A cover is needed over the circuit board at the front of a small robot. The datum is on the hull's middle line, in the plane of the cover's top and 37 mm ahead of the board's rear edge; y is forward.

1. Side walls: 136 mm apart inside, with 3.4 mm holes at y = −28 and 18, 7 mm down.
2. The board reaches from y = −37 to 42. The sockets on its rear edge must stay reachable from behind.
3. A switch stands at y = −20. Its 6 mm bush ends 2.2 mm down. Its lever pivots 4.3 mm down, reaches 12.6 mm from there, thickens from 2 mm to 3 mm at the tip, swings 12.5 degrees fore and aft, and must be worked from above.
4. The front grille's top edge is at y = 33.3, 2.6 mm down. Its side flanges' edges slope from y = 35, 4 mm down, to y = 27, 13 mm down.
5. Users add small parts with M3 screws.
6. A finger presses with 10 N.
7. It is lowered over the lever and fixed from outside. 2,000 a year.

The cover drops in from above and is screwed from both sides, which suits a channel with its flanges down. It is laser-cut and bent from 2 mm 5052-H32. M3 clinch nuts in the flanges take the side screws, so nothing has to be held inside. Their holes end only 0.9 mm from the bend, where about 4 mm is usual, and bending would pull them out of round. They are therefore cut small, and drilled to 4.2 mm after bending.

At 136 mm wide outside, the cover would have no play between the walls. It is therefore 135.6 mm wide, ±0.2 mm, which leaves 0.2 to 0.6 mm of play; the screws close it.

It is 66 mm long. The front edge stops at y = 33, just behind the grille's edge, and the rear edge at y = −33 leaves 4 mm of board showing for the sockets.

Square flanges would run into the grille's flanges. Their front corners are therefore cut back by 7 mm on a slope, which leaves at least 1.6 mm.

The lever needs about 4.3 mm of opening to swing. But its tip, when it leans, stands up to 4 mm off the hole's middle, so the cover needs about 8 mm to come straight down over it. The bush ends only 0.2 mm below the sheet. A 9 mm hole clears the bush as well, should the sheet be pressed down.

Slots 3.2 mm wide take users' M3 screws. A 10 N push gives about 10 x 135.6 / 4 / 35.9 = 9.4 MPa across the middle.

The part in CadQuery (millimetres):

```python
"""Hood, drawn upside down: the datum is the origin, y is forward, the top lies on z = 0 and the flanges rise in z."""

import cadquery as cq

SHEET = 2
BEND_R = 2  # inside
BEND_OUT = BEND_R + SHEET
MOUNT_HOLE = 3.2  # holes and slots for what the user adds
HULL_OUT = 70  # half width
HULL_IN = HULL_OUT - SHEET
HOOD_PLAY = 0.2  # on each side, so that the hood drops in between the walls
HOOD_OUT = HULL_IN - HOOD_PLAY  # half width
FLANGE_H, FLANGE_R = 12, 3
CLINCH_H = 7  # from the web's outer face, so that the nuts clear the bend
CLINCH_SHANK = (4.2, 0.9)  # diameter and length; the holes are cut small and drilled to this diameter after bending
HOOD_AT, HOOD_L, HOOD_SCREWS = (80, 93), 66, (-28, 18)
HOOD_NOSE = 7  # its flanges are cut back to clear the grille
HOOD_SLOTS = [(-20, (-32, 32), 48), (14, (-32, 32), 48), (27, (-42, 42), 30), (27, (0,), 38)]  # along, across, length
SWITCH_Y, LEVER_HOLE = HOOD_AT[0] + HOOD_SLOTS[0][0], 9  # the lever stands out of the hood, between its rear slots


def channel(length, screws, nose=0):
    """A cross plate: the web on z = 0, bent up at both ends into flanges, whose front corners may be cut back by nose."""
    half = length / 2
    inside = (
        cq.Workplane("XY", origin=(0, 0, SHEET))
        .box(2 * (HOOD_OUT - SHEET), length, FLANGE_H, centered=(True, True, False))
        .edges("|Y and <Z")
        .fillet(BEND_R)
    )
    side = (
        cq.Workplane("YZ", origin=(-HULL_OUT, 0, 0))
        .polyline([(-half, 0), (half, 0), (half, BEND_OUT), (half - nose, FLANGE_H), (-half, FLANGE_H)])
        .close()
        .extrude(2 * HULL_OUT)
        .edges("|X and >Z")
        .fillet(FLANGE_R)
    )
    holes = (
        cq.Workplane("YZ", origin=(-HULL_OUT, 0, 0))
        .pushPoints([(along, CLINCH_H) for along in screws])
        .circle(CLINCH_SHANK[0] / 2)
        .extrude(2 * HULL_OUT)
    )
    return (
        cq.Workplane("XY")
        .box(2 * HOOD_OUT, length, FLANGE_H, centered=(True, True, False))
        .edges("|Y and <Z")
        .fillet(BEND_OUT)
        .cut(inside)
        .intersect(side)
        .cut(holes)
    )


result = channel(HOOD_L, HOOD_SCREWS, nose=HOOD_NOSE)

for y, places, length in HOOD_SLOTS:
    result = result.cut(
        cq.Workplane("XY").pushPoints([(x, y) for x in places]).slot2D(length, MOUNT_HOLE).extrude(SHEET)
    )

# for the power switch's lever
result = result.cut(cq.Workplane("XY").center(0, SWITCH_Y - HOOD_AT[0]).circle(LEVER_HOLE / 2).extrude(SHEET))
```
